- 60 a year, for the front cover of a facade cleaning robot's electrics.
- The cover slides straight onto a flat deck. Fitters take it off often, and the seal must stay on the deck.
- Inside of the cover at the deck, from the middle of its straight edge's outer face: the straight wall's inner face is at 2.8 mm; the sides start 160.2 mm either way, bow in to about 140 mm, and meet a bowed far end at 188 mm with 46 mm corners. The corners beside the straight wall have a 3.2 mm radius.
- The walls lean inward by 3 degrees as they leave the deck.
- Near the deck, switchgear stands 9 mm inside the side walls at its closest.
- Environment: rain and spray, IP54.

A seal under the cover's flange would depend on a few screws pulling a thin plastic edge flat. I put it inside, where the wall slides over it and squeezes it sideways.

The piece is a closed frame of self-adhesive, closed-cell foam, 6 mm wide and 10 mm high, that follows the cover's inner outline. Its sides are cut square, while the wall leans in by 3 degrees. The overlap is therefore set a quarter of the way up: 1.8 mm there, a little less at the deck and 1.9 mm halfway up, where a bevel begins. The cover's open edge is its widest place, so it tightens as it goes home. But even that edge is 1.7 mm tighter than the foam all round: on a square top the rim would land on the foam, and could crush it or peel it off the deck. The frame's upper outer edge therefore has a bevel, 2.5 mm in and 5 mm down. The rim starts with 0.8 mm to spare, and the lower 5 mm of foam keep their overlap of 1.7 to 1.9 mm.

The squeezed frame takes just over 4 mm inside the wall, which leaves the switchgear free. Cutting it from sheet gives the bowed outline without joints. The bevel is a second cut, with the knife tilted by 27 degrees.

The part in CadQuery (millimetres):

```python
"""Cover seal."""

import math
import cadquery as cq

FOAM_WIDTH, FOAM_THICK, FOAM_SQUEEZE = 6, 10, 1.8  # seals
SEAL_BEVEL = 2.5, 5  # in and down; the cover's rim starts clear of the foam
COVER_HALF = 163
COVER_LENGTH = 191
COVER_END_HALF = 142
COVER_DRAFT = 3
COVER_WALL = 2.8
COVER_CORNER = 49
COVER_EDGE = 6


def barrel(half, end_half, length, corner, start, inset):
    """A plan with bowed sides and a bowed, round-cornered far end, set in all round."""
    half, end_half, length, corner = half - inset, end_half - 0.8 * inset, length - inset, corner - inset
    end = length - 3
    bow = ((half - end_half) ** 2 + end**2) / (2 * (half - end_half))  # the sides run square to the X axis

    def side(y):
        return half - bow + math.sqrt(bow**2 - y**2)

    middle = (start + end) / 2
    return (
        cq.Sketch()
        .segment((-side(start), start), (side(start), start))
        .arc((side(start), start), (side(middle), middle), (end_half, end))
        .arc((end_half, end), (0, length), (-end_half, end))
        .arc((-end_half, end), (-side(middle), middle), (-side(start), start))
        .assemble()
        .vertices(">Y")
        .fillet(corner)
        .reset()
    )


def cover_plan(inset):
    return barrel(COVER_HALF, COVER_END_HALF, COVER_LENGTH, COVER_CORNER, inset, inset)


def make_cover_seal():
    """Stuck to the deck; the upper cover's wall slides over it."""
    inset = COVER_WALL - FOAM_SQUEEZE + FOAM_THICK / 4 * math.tan(math.radians(COVER_DRAFT))
    outside = cover_plan(inset).vertices("<Y").fillet(COVER_EDGE - inset).reset()
    inside = cover_plan(inset + FOAM_WIDTH)
    bevel_in, bevel_down = SEAL_BEVEL
    opening = cq.Workplane("XY").placeSketch(inside).extrude(FOAM_THICK)
    return (
        cq.Workplane("XY")
        .placeSketch(outside)
        .extrude(FOAM_THICK)
        .faces(">Z")
        .edges()
        .chamfer(bevel_down, bevel_in)
        .cut(opening)
    )


result = make_cover_seal()
```
